- Carries one free-running front wheel of a toy car that steers by its rear wheels, so this wheel is dragged sideways in every turn.
- Datum: the car's centre line, measured outward along the axle.
- Two plain plastic bearings in the body, 2.05 mm bore: the inner from 53.7 to 56.7 mm, the outer from 67.6 to 73.3 mm.
- The wheel's hub begins at 73.6 mm. Its blind bore, 1.92 mm across, has its floor at 77.8 mm, and the wheel turns with the axle.
- The axle goes in from the inboard side before the wheel is fitted, and must not pull out afterwards.
- The tread's middle is at 79.3 mm and carries 0.31 N standing, far more in a fall.
- 400,000 a year.

The wheel pulls outward in turns, so the axle needs a stop at its inner end. A head 3.2 mm across and 0.8 mm thick bears on the inner bearing with 0.15 mm to spare. Cold heading forms such a pin quickly and with almost no waste, which suits 400,000 a year, and 23MnB4 is a steel made for it.

The shank is 1.95 mm, which gives 0.1 mm of running play in the bores. Left plain, it would have only 0.03 mm of press in the wheel, which the scatter of a moulded bore can use up. So a straight knurl is rolled on its last 4 mm, which keeps it out of the outer bearing, and measures 2.00 ± 0.02 mm across its crests. It passes the 2.05 mm bores with at least 0.03 mm to spare and bites 0.06 to 0.10 mm into the wheel's bore. The length under the head is 24.25 mm, so the tip just reaches the floor of the wheel's bore.

The tread stands 6 mm outside the bearing. Standing load gives 0.31 × 6 = 1.9 N·mm and a stress of about 2.5 MPa, so even a hundred times that load in a fall stays near 250 MPa.

A 0.2 mm taper on the tip leads it through both bearings and into the wheel.

The part in CadQuery (millimetres):

```python
"""Front axle. Goes in from inboard, through its two bearings, and turns with the wheel that is pressed on its knurl"""

import cadquery as cq

WHEEL_X = 79.3  # middle of the tread
WALL = 0.9
BEARING_X, BEARING_L = 55.2, 1.5  # a front axle's inner bearing: a bridge inboard of this place and a saddle outboard of it
SHAFT_D = 1.95
END_PLAY = 0.15
SHAFT_HEAD_D = 3.2
SHAFT_HEAD_H = 0.8
KNURL_L, KNURL_D = 4, 2.0  # the latter across the crests, within 0.02, so that they pass the bearings
KNURL_GROOVES, KNURL_GROOVE_W = 32, 0.1  # number, and width of each groove's flanks
WEB_Z = -0.6
WHEEL_BORE_Z = WEB_Z - WALL  # the bore is blind, and the wheel is pressed on until its axle meets this floor
AXLE_END, STUB_HEAD_X = WHEEL_X + WHEEL_BORE_Z, BEARING_X - BEARING_L - END_PLAY


def shaft_outline(length, head_d):
    """A headed shaft: the head's bearing face is at z = 0, and the shank points up."""
    r = SHAFT_D / 2
    head = [(0, -SHAFT_HEAD_H), (head_d / 2 - 0.2, -SHAFT_HEAD_H), (head_d / 2, 0.2 - SHAFT_HEAD_H), (head_d / 2, 0)]
    return [*head, (r, 0), (r, length - 0.3), (r - 0.2, length), (0, length)]


length, crest = AXLE_END - STUB_HEAD_X, KNURL_D / 2
knurl = [(SHAFT_D / 2, length - KNURL_L), (crest, length - KNURL_L), (crest, length - 0.3), (crest - 0.2, length), (0, length)]
outline = [*shaft_outline(length, SHAFT_HEAD_D)[:5], *knurl]

axle = cq.Workplane("XZ").polyline(outline).close().revolve(360, (0, 0, 0), (0, 1, 0))
grooves = (  # the knurl's grooves
    cq.Workplane("XY", origin=(0, 0, length - KNURL_L))
    .polarArray(crest, 180 / KNURL_GROOVES, 360, KNURL_GROOVES)
    .polygon(4, KNURL_GROOVE_W * 2**0.5)
    .extrude(KNURL_L)
)

result = axle.cut(grooves)
```
